A robot's laser pointer sits at the end of a hollow arm made in two halves, and this is the left one. Heights are from the arm's shoulder, distances forward from its vertical swing axis, and the halves meet in the plane through both. Below, a round socket 14.8 mm across has its floor at −12.5, three snap beads 0.7 high at −4.8, and sprung contacts 5 mm before and behind the axis; a ledge at −0.3 takes the shoulder. The laser, 6 by 10 mm, has its front 94 forward and 27 up and aims 8 degrees down. The right half has 1.7 pilot holes 4.2 before and behind the axis at 6 up, and 1.68 holes 82 forward at 20.6 and 35.8 up. Two wires run inside to the laser, from two contact studs with 1.2 mm shanks, which the halves grip in the arm's lower end, over the sprung contacts. A paw may press down with 10 N at 83 forward. Volume is 10,000 a year.

Wires and laser must be laid in before closing, so the arm splits lengthwise, and each half is an open ABS shell that can be injection moulded. A push down bends the arm within the plane of the split, so it does not pry the halves apart.

The tube is 11 mm across. Its wall is 2.2 mm, against 1.6 in the ball, since it carries the bending: with both halves together, 10 × 83 / 114 = 7 MPa. It ends in a 25 mm ball, where ribs hold the laser's barrel.

The plug is 14.6 across with a groove 0.7 deep for the beads. The groove is 0.8 mm taller than they need, so the arm can sink until its shoulder meets the ledge.

This half has the sunk screw wells, 4.4 mm wide, and two pegs, 1.5 mm at their tips, that line up the ball. Glue closes the rest, and a 0.25 mm step along the edge makes the seam an even line.

The part in build123d (millimetres):

```python
"""Left arm half."""

import functools
import math
from build123d import *

DRAFT = 1
PIN_DRAFT = 0.55
SMALL = dict(d=2.2, length=6.5, head=4.2, high=1.8, pilot=1.7, clear=2.5, boss=4.6)
ROOT_D, ROOT_H, TUBE_D, BALL_D, ARM_WALL = 18.6, 22, 11, 25, 1.6
TUBE_WALL = 2.2
ARM_SEAM = 0.25  # the fine step along each half's edge
ARM_BENDS = ((23, 85), (76, 28))  # radius and angle
NECK_L, NECK_BLEND = 28, 24
LASER_D, LASER_L, LASER_DIP, LASER_FRONT = 6, 10, 8, BALL_D / 2 - 1.2
ARM_SCREWS = [(-4.2, 6), (4.2, 6)]
PLUG_D, PLUG_L, PLUG_FLAT, PLUG_FLOAT = 14.6, 11.7, 5.8, 0.8  # the plug can sink in its socket until the root lies on the ledge
BEAD = 0.7
BEAD_Z = -4.8
CONTACT_Y = 5
LOW = (Align.CENTER, Align.CENTER, Align.MIN)
CUT = Mode.SUBTRACT


def tan(angle):
    return math.tan(math.radians(angle))


def post(places, d, tip, root, draft=DRAFT, mode=Mode.ADD, plane=Plane.XY):
    """Round bosses or cored holes, d across at the height tip, that widen toward the height root."""
    wide = d / 2 + abs(root - tip) * tan(draft)
    with Locations(*[plane.location * Pos(x, y, min(tip, root)) for x, y, *_ in places]):
        if not draft:
            Cylinder(d / 2, abs(root - tip), align=LOW, mode=mode)
        else:
            Cone(*((d / 2, wide) if tip < root else (wide, d / 2)), abs(root - tip), align=LOW, mode=mode)


def pad(places, size, tip, root, draft=DRAFT, r=0, mode=Mode.ADD, plane=Plane.XY):
    """Ribs, pads or pockets of that size at the height tip, that widen toward the height root."""
    more = abs(root - tip) * tan(draft)
    with BuildSketch(plane.offset(root), mode=Mode.PRIVATE) as outline:
        with Locations(*[place[:2] for place in places]):
            if r:
                RectangleRounded(size[0] + 2 * more, size[1] + 2 * more, r + more)
            else:
                Rectangle(size[0] + 2 * more, size[1] + 2 * more)
    drawn(outline.sketch, plane, tip - root, draft, mode)


def drawn(sketch, plane, amount, draft, mode=Mode.ADD):
    """Extrudes a sketch along the plane's normal, or against it, narrowing by the draft."""
    way = plane.z_dir * math.copysign(1, amount)
    faces = [face if face.normal_at().dot(way) > 0 else -face for face in sketch.faces()]
    extrude(faces, abs(amount), taper=draft, mode=mode)


def pilots(places, screw, mouth, depth, plane=Plane.XY, mode=CUT):
    """Pilot holes for thread-forming screws, from the height mouth over the signed depth."""
    post(places, screw["pilot"] - (abs(depth) - 2) * tan(2 * PIN_DRAFT), mouth + depth, mouth, PIN_DRAFT, mode, plane)


def through(points, ends=None, closed=False):
    """A fair curve through points, with the directions at its ends."""
    points = [Vector(p) for p in points]
    run = [0]
    for a, b in zip(points, points[1:] + points[:closed]):
        run.append(run[-1] + (b - a).length)
    ways = [Vector(way).normalized() for way in ends] if ends else None
    return Edge.make_spline(points, ways, periodic=closed, parameters=run, scale=False)


def arm_path():
    """The tube's two bends, from the root's top; the arm reaches toward -y."""
    arcs, at, way = [], Vector(0, 0, ROOT_H), Vector(0, 0, 1)
    for r, angle in ARM_BENDS:
        axis = Axis(at + way.rotate(Axis.X, 90) * r, (1, 0, 0))
        arcs.append((Plane(at, x_dir=(1, 0, 0), z_dir=way), axis, angle))
        at, way = axis.position + (at - axis.position).rotate(Axis.X, angle), way.rotate(Axis.X, angle)
    return arcs, Plane(at, x_dir=(1, 0, 0), z_dir=way)


NECK = arm_path()[1]
BALL_AT = NECK.origin + NECK.z_dir * NECK_L
BEAM = Plane(BALL_AT, x_dir=(1, 0, 0), z_dir=(0, -1, -tan(LASER_DIP)))


@functools.cache
def arm_body(wall=0):
    """Plug, root, hook and ball as one solid, less a wall."""
    tube, ball, blend = TUBE_D / 2 - (TUBE_WALL if wall == ARM_WALL else wall), BALL_D / 2 - wall, NECK_BLEND + wall
    rise = math.sqrt((ball + blend) ** 2 - (tube + blend) ** 2)
    touch = Vector(tube + blend, -rise) * (ball / (ball + blend)) + Vector(0, NECK_L)
    root, plug = ROOT_D / 2 - wall, PLUG_D / 2 - wall
    end = lambda r, thick=0: (r, thick - PLUG_L + (max(r, 1) - CONTACT_Y) * tan(2))  # a flat cone, for draft
    if wall:
        foot = [(root, wall + 0.3), (plug - 0.3, wall + 0.2), end(plug - 0.3, 2.5), end(1, 2.5), end(0, 2.5)]
    else:
        groove = [(plug, BEAD_Z + PLUG_FLOAT + 1.2), (plug - BEAD, BEAD_Z + PLUG_FLOAT), (plug - BEAD, BEAD_Z), (plug, BEAD_Z - BEAD)]
        foot = [(root, 0.1), (plug, 0), *groove, (plug, 0.6 - PLUG_L), end(plug - 0.6), end(1), end(0)]
    with BuildPart(mode=Mode.PRIVATE) as body:
        with BuildSketch(Plane.XZ):
            with BuildLine():
                Polyline(*foot, (0, ROOT_H), (tube, ROOT_H))
                add(through([foot[0], (root - 0.1, 7), (root - 1.1, 12.5), (tube + 0.5, 18.5), (tube, ROOT_H)], [(0, 1), (0, 1)]))
            make_face()
        revolve(axis=Axis.Z)
        for plane, axis, angle in arm_path()[0]:
            with BuildSketch(plane):
                Circle(tube)
            revolve(axis=axis, revolution_arc=angle)
        with BuildSketch(NECK * Plane.XZ):
            with BuildLine():
                Polyline((0, NECK_L + ball), (0, 0), (tube, 0), (tube, NECK_L - rise))
                TangentArc((tube, NECK_L - rise), touch, tangent=(0, 1))
                ThreePointArc(touch, (ball, NECK_L), (0, NECK_L + ball))
            make_face()
        revolve(axis=Axis(NECK.origin, NECK.z_dir))
    return body.part


side = 1

across = Plane.YZ if side > 0 else Plane(origin=(0, 0, 0), x_dir=(0, 1, 0), z_dir=(-1, 0, 0))
seen = lambda places: [(y, z * side) for y, z in places]
screws = seen(ARM_SCREWS)
pegs = seen([(BALL_AT.Y + 1, BALL_AT.Z + 7.6), (BALL_AT.Y + 1, BALL_AT.Z - 7.6)])
with BuildPart() as room:
    add(arm_body(ARM_WALL))
    post(screws, 7 if side > 0 else SMALL["boss"], 0, 12, mode=CUT, plane=across)
    post(pegs, 2 if side > 0 else 3.6, 0, 14, mode=CUT, plane=across)
    ribs = Plane(BALL_AT, x_dir=BEAM.z_dir, z_dir=across.z_dir)  # behind the laser's barrel, and round it
    pad([(LASER_FRONT - LASER_L + z, 0) for z in (-0.55, 3.5)], (1, LASER_D + 4), -1, BALL_D / 2, 0.6, mode=CUT, plane=ribs)
    if side < 0:
        pad([(-8, 0)], (2 * (8 - PLUG_FLAT + ARM_WALL), 20), -PLUG_L, 5 - PLUG_L + ARM_WALL, 0, mode=CUT)
with BuildPart() as seam:
    pad([(0, 0)], (2 * ARM_SEAM, 300), 1, 100, 0)
    add(arm_body(ARM_SEAM), mode=CUT)
with BuildPart() as half:
    add(arm_body())
    add(seam.part, mode=CUT)
    add(room.part, mode=CUT)
    split(bisect_by=across)
    post([(0, 0)], LASER_D + 0.05, LASER_FRONT - LASER_L + 1, LASER_FRONT, 0, CUT, BEAM)
    post([(0, 0)], 4.2, -2, BALL_D, 0, CUT, BEAM)
    post([(0, -CONTACT_Y), (0, CONTACT_Y)], 1.2, -1 - PLUG_L, 3 - PLUG_L, 0, CUT)
    if side > 0:
        post(screws, SMALL["head"] + 0.2, 1.6, 12, mode=CUT, plane=across)
        post(screws, SMALL["clear"], 0, 2, 0, CUT, across)
        post(pegs, 1.5, -2, 0, 2, plane=across)
    else:
        pilots(screws, SMALL, 0, 5.6, across)
        post(pegs, 1.55, 7, 0, PIN_DRAFT, CUT, across)
        pad([(-PLUG_FLAT - 2, 0)], (4, 20), -1 - PLUG_L, 4.8 - PLUG_L, 0, mode=CUT)

result = half.part
```
